The left rear shell of a robot's head covers a steel frame and must let sound in and out; 500 are needed a year. With x to the left of the head's middle plane, y aft of the robot's axis and z from the floor, the frame's side stands at x = 48 with M3 threads at y = 113, z = 1,400 and 1,426; a 38 mm speaker at y = 140, z = 1,413 ends in a foam ring that is squeezed to x = 72.1, and a 5 mm lamp shines out at y = 113, z = 1,413. A lit ear disc, 62 mm across and 1.5 thick, lies flush at y = 131, z = 1,413; rubber microphone tubes press up to z = 1,496.6 at (12, 74), (24, 95) and (12, 116); an 85 mm neck enters at y = 112. The face shell meets it on a seam through y = 46, 59, 37 and 54 at z = 1,300, 1,362, 1,445 and 1,510, and the right half has a rebate inside its rim along crown and back. The head may reach x = 100, y = 240 and z = 1,520.

Curved skin, screw seats and a sound duct in one piece call for moulding, so this is ABS with a 3 mm wall, painted.

Two wells bring the screws down to the frame. The shell stops 0.45 mm short of the middle plane, so it seats on the frame before it can touch the other half. A lip 2.8 mm high, on the inner part of the wall, enters the right half's rebate and keeps the skins level.

A cup 38 mm wide reaches in to the speaker's foam ring and has a 32 mm sound opening. It ends in a recess 1.6 mm deep for the ear disc, with 0.6 mm round it. A 9 mm hole passes the lamp's light.

Under the curved crown I cut level seats, so that all the microphone tubes are squeezed alike. These run out to the middle plane, so a tool that opens sideways can leave them. The 2 mm sound holes lie across that pull and are drilled afterwards.

CAD program (FreeCAD, mm):

```python
"""Skull left."""

import math
import FreeCAD as App
import Part
from FreeCAD import Vector

WALL = 3  # formed and large moulded shells
THIN = 2.5  # small mouldings
SEAM = 0.1  # each half stands back so far from a seam
INLAY = 1.5  # visor, ears and forearm pads
INLAY_GAP = 0.6  # round visor, ears and pads, where their gates leave a stub
DRAFT = 1
LIP_H, LIP_PLAY = 2.8, 0.2  # lips and ribs that locate one half shell in the other
CLEAR = {3: 3.4, 4: 4.5, 5: 5.5, 6: 6.6, 8: 9}  # ISO 273 medium clearance holes
NECK_Y = 112
NECK_TOP = 1342
SKULL_LIP = ((106, 1420), -55, 121)
HEAD = ((1312, 82, -20, 160, 66, 3.3, 2.3), (1375, 86, -6, 204, 95, 3.3, 2.3), (1435, 87, -3, 219, 106, 3.3, 2.3), (1500, 86, -6, 200, 94, 3.3, 2.3))
HEAD_ENDS = (3.2, 2.7)
SKULL_SEAM = 0.45  # each half stands back so far, and seats on the frame first
CHEEK = ((46, 1300), (54, 1335), (59, 1362), (56, 1385), (41, 1412), (37, 1445), (44, 1480), (54, 1510))  # the face's seam, (y, z)
EAR_Y, EAR_Z, EAR_D = 131, 1413, 62
SPEAKER_Y, EAR_LAMP_Y = 140, 113
SPEAKER_D = 38
SPEAKER_H = 22
SOUND_WAY = 32
GASKET_FITTED = 2.1
SKULL_SCREWS = [(EAR_LAMP_Y, EAR_Z + s * 13) for s in (1, -1)]  # (y, z)
HEAD_FRAME_X = 48
MIC_Y, MIC_R = 95, 24
HEAD_FRAME_TOP = 1474
MIC_MOUNT = (8, 10)
BOOT_H = 13.4
BOOT_SEAT, BOOT_SQUEEZE = 8, 0.8  # level seats under the curved crown, so that all six boots press alike
UPRIGHT = App.Placement(Vector(), App.Rotation(Vector(1, 1, 1), 240))  # x to z, y to x, z to y
UP = Vector(0, 0, 1)
LEFT = Vector(1, 0, 0)
BACK = Vector(0, 1, 0)


def smooth(xs, ys):
    """A natural cubic spline through the points, running on straight beyond them."""
    h = [b - a for a, b in zip(xs, xs[1:])]
    rate = [(b - a) / step for a, b, step in zip(ys, ys[1:], h)]
    bend = [0.0] * len(xs)
    for _ in range(40):
        for k in range(1, len(h)):
            bend[k] = (6 * (rate[k] - rate[k - 1]) - h[k - 1] * bend[k - 1] - h[k] * bend[k + 1]) / (2 * (h[k - 1] + h[k]))

    def value(x):
        k = min(max(sum(a <= x for a in xs) - 1, 0), len(h) - 1)
        t = min(max(x - xs[k], 0), h[k])
        start, change = rate[k] - h[k] * (2 * bend[k] + bend[k + 1]) / 6, (bend[k + 1] - bend[k]) / h[k]
        return ys[k] + start * t + bend[k] * t**2 / 2 + change * t**3 / 6 + (start + bend[k] * t + change * t**2 / 2) * (x - xs[k] - t)

    return value


def clamped(points, start, end):
    """A cubic spline edge through the points at parameters 0, 1, 2..., with these derivatives at its ends."""
    n = len(points) - 1
    bend = [Vector() for _ in points]  # a sixth of the second derivatives
    for _ in range(40):
        bend[0] = (points[1] - points[0] - start - bend[1]) * 0.5
        for k in range(1, n):
            bend[k] = (points[k + 1] - points[k] * 2 + points[k - 1] - bend[k - 1] - bend[k + 1]) * 0.25
        bend[n] = (end - points[n] + points[n - 1] - bend[n - 1]) * 0.5
    poles = [points[0], points[0] + start * (1 / 3)]
    poles += [points[k] - bend[k] for k in range(1, n)]
    poles += [points[n] - end * (1 / 3), points[n]]
    curve = Part.BSplineCurve()
    curve.buildFromPolesMultsKnots(poles, [4] + [1] * (n - 1) + [4], [float(k) for k in range(n + 1)], False, 3)
    return curve.toShape()


def hull(rows, inset, at, ends, rings=25):
    """A flowing solid along X through rows (x, y0, y1, z0, z1, z of the widest line, fullness below, fullness above), its skin moved in by inset. ends: the two powers that round its ends."""
    xs, *columns = zip(*rows)
    columns = [smooth(xs, c) for c in columns]

    def point(u, turn):
        c = math.cos(math.pi * u)
        along, size = -math.copysign(abs(c) ** (2 / ends[0]), c), math.sin(math.pi * u) ** (2 / ends[1])
        x = xs[0] + (xs[-1] - xs[0]) * (along + 1) / 2
        y0, y1, z0, z1, mid, below, above = (f(x) for f in columns)
        c, s = math.cos(turn), math.sin(turn)
        n, high = (above, z1 - mid) if s > 0 else (below, mid - z0)
        r = size * (abs(c) ** n + abs(s) ** n) ** (-1 / n)
        return Vector(x, (y0 + y1) / 2 + (y1 - y0) / 2 * r * c, mid + high * r * s)

    def skin(u, turn):
        p = point(u, turn)
        around = (point(u, turn + 1e-4) - p).normalize()
        onward = (point(u + 1e-4, turn) - p).normalize()
        return p - around.cross(onward).normalize() * inset

    first = math.asin(0.1 ** (ends[1] / 2)) / math.pi
    c = math.cos(math.pi * first) ** (2 / ends[0])
    fine = [math.acos(math.copysign(abs(a) ** (ends[0] / 2), a)) / math.pi for a in (c * math.cos(math.pi * k / 600) for k in range(601))]
    line = [point(u, 0) for u in fine]
    steps = [b - a for a, b in zip(line, line[1:])]
    run = [0]
    for a, b in zip(steps, steps[1:] + steps[-1:]):
        run.append(run[-1] + (a.Length + 0.6 * math.degrees(math.atan2(a.cross(b).Length, a.dot(b)))))
    wires = []
    for k in range(rings):
        reach = run[-1] * k / (rings - 1)
        u = fine[min(sum(r <= reach for r in run) - 1, 600)]
        points = [skin(u, math.radians(35 + 15 * j)) for j in range(24)]
        if k in (0, rings - 1):
            level = sum(q.x for q in points) / 24
            points = [Vector(level, p.y, p.z) for p in points]
        points = [at.multVec(p) for p in points]
        ways = [(points[j + 1] - points[j - 1]) * (2 / 3) - (points[j + 2] - points[j - 2]) * (1 / 12) for j in (0, 12, 0)]
        wires.append(Part.Wire([clamped((points * 2)[12 * j : 12 * j + 13], ways[j], ways[j + 1]) for j in (0, 1)]))
    return Part.makeLoft(wires, True, False, False, 8)


def spline(points):
    """A smooth edge through the points."""
    curve = Part.BSplineCurve()
    curve.interpolate(points)
    return curve.toShape()


def peg(at, way, d, length, draft=DRAFT):
    """A round boss or hole that starts at d and widens by its draft."""
    if draft:
        return Part.makeCone(d / 2, d / 2 + length * math.tan(math.radians(draft)), length, at, way)
    return Part.makeCylinder(d / 2, length, at, way)


def cups(wells, level):
    """Screw wells (seat, way they open, bore, floor, length): level 0 is their hollow, 1 their outside."""
    return [peg(at + way * (floor * (1 - level)), way, d + 4 * level, length + 2 - level) for at, way, d, floor, length in wells]


def lip(room, centre, first, last, seam):
    """The lip that stands on a left shell's rim, in the inner half of its wall."""
    centre = Vector(0, *centre)
    inner, outer = [], []
    for k in range(21):
        ray = App.Rotation(LEFT, first + (last - first) * k / 20).multVec(BACK)
        inside = room.common(Part.makeLine(centre, centre + ray * 400))
        hit = max(inside.Vertexes, key=lambda v: (v.Point - centre).Length)
        face = min(room.Faces, key=lambda f: f.distToShape(hit)[0])
        p, n = hit.Point, face.normalAt(*face.Surface.parameter(hit.Point))
        for side, out in ((inner, LIP_PLAY), (outer, WALL / 2 - SEAM)):
            q = p + n * out
            side.append(Vector(seam - LIP_H, q.y, q.z))
    band = Part.Wire([spline(inner), Part.makeLine(inner[-1], outer[-1]), spline(outer[::-1]), Part.makeLine(outer[0], inner[0])])
    return Part.Face(band).extrude(LEFT * LIP_H)


def drill(spots, way, d, depth=20):
    """Holes that reach depth to both sides of their spots."""
    return [Part.makeCylinder(d / 2, 2 * depth, Vector(*at) - way * depth, way) for at in spots]


SKULL_WELLS = [(Vector(HEAD_FRAME_X, y, z), LEFT, 7, THIN, 60) for y, z in SKULL_SCREWS]
SOUND_DUCT = [(Vector(HEAD_FRAME_X + SPEAKER_H + GASKET_FITTED, SPEAKER_Y, EAR_Z), LEFT, SPEAKER_D, 2, 30)]  # seals on the speaker's gasket
MIC_HOLES = [(MIC_R * math.cos(math.radians(a)), MIC_Y + MIC_R * math.sin(math.radians(a))) for a in (-60, 0, 60)]  # in each half


def head_body(inset=0):
    return hull([(z, -w, w, *rest) for z, w, *rest in HEAD], inset, UPRIGHT, HEAD_ENDS)


def cheek(shift=0):
    """All that lies in front of the face's seam."""
    edge = [Vector(-200, y + shift, z) for y, z in CHEEK]
    corners = [
        edge[-1],
        Vector(-200, edge[-1].y, 1600),
        Vector(-200, -100, 1600),
        Vector(-200, -100, 1200),
        Vector(-200, edge[0].y, 1200),
        edge[0],
    ]
    side = Part.Wire([spline(edge)] + [Part.makeLine(a, b) for a, b in zip(corners, corners[1:])])
    return Part.Face(side).extrude(LEFT * 400)


def skull_half(room):
    part = head_body().common(Part.makeBox(400 - SKULL_SEAM, 800, 1700, Vector(SKULL_SEAM, -400, -100)))
    part = part.cut(room.cut(cups(SKULL_WELLS + SOUND_DUCT, 1)))
    part = part.cut(cheek(0.4))
    part = part.cut(peg(Vector(50, EAR_Y, EAR_Z), LEFT, EAR_D + 2 * INLAY_GAP, 60, 0).cut(head_body(INLAY + SEAM)))
    part = part.cut(cups(SKULL_WELLS + SOUND_DUCT, 0))
    part = part.cut(drill([SOUND_DUCT[0][0]], LEFT, SOUND_WAY, 3))
    part = part.cut(drill([(80, EAR_LAMP_Y, EAR_Z)], LEFT, 9))  # light way
    part = part.cut(drill([(HEAD_FRAME_X, *p) for p in SKULL_SCREWS], LEFT, CLEAR[3], 5))
    return part.cut(drill([(0, NECK_Y, NECK_TOP - 20)], UP, 86, 35))


def boot_seat(x, y):
    """A level slot under the crown, from one half's microphone to the other's."""
    z = HEAD_FRAME_TOP + MIC_MOUNT[1] + BOOT_H - BOOT_SQUEEZE
    r = BOOT_SEAT / 2
    a, b, c, d = Vector(-x, y - r, z), Vector(x, y - r, z), Vector(x, y + r, z), Vector(-x, y + r, z)
    outline = [
        Part.LineSegment(a, b),
        Part.Arc(b, Vector(x + r, y, z), c),
        Part.LineSegment(c, d),
        Part.Arc(d, Vector(-x - r, y, z), a),
    ]
    return Part.Face(Part.Wire([g.toShape() for g in outline])).extrude(UP * -WALL)


def skull_moulding():
    room = head_body(WALL)
    part = skull_half(room).fuse(lip(room, *SKULL_LIP, SKULL_SEAM)).removeSplitter()
    return part.cut([boot_seat(x, y) for x, y in MIC_HOLES])


part = skull_moulding()
part = part.cut(drill([(*p, HEAD[-1][0]) for p in MIC_HOLES], UP, 2, 10))

result = part
Part.show(result)
```
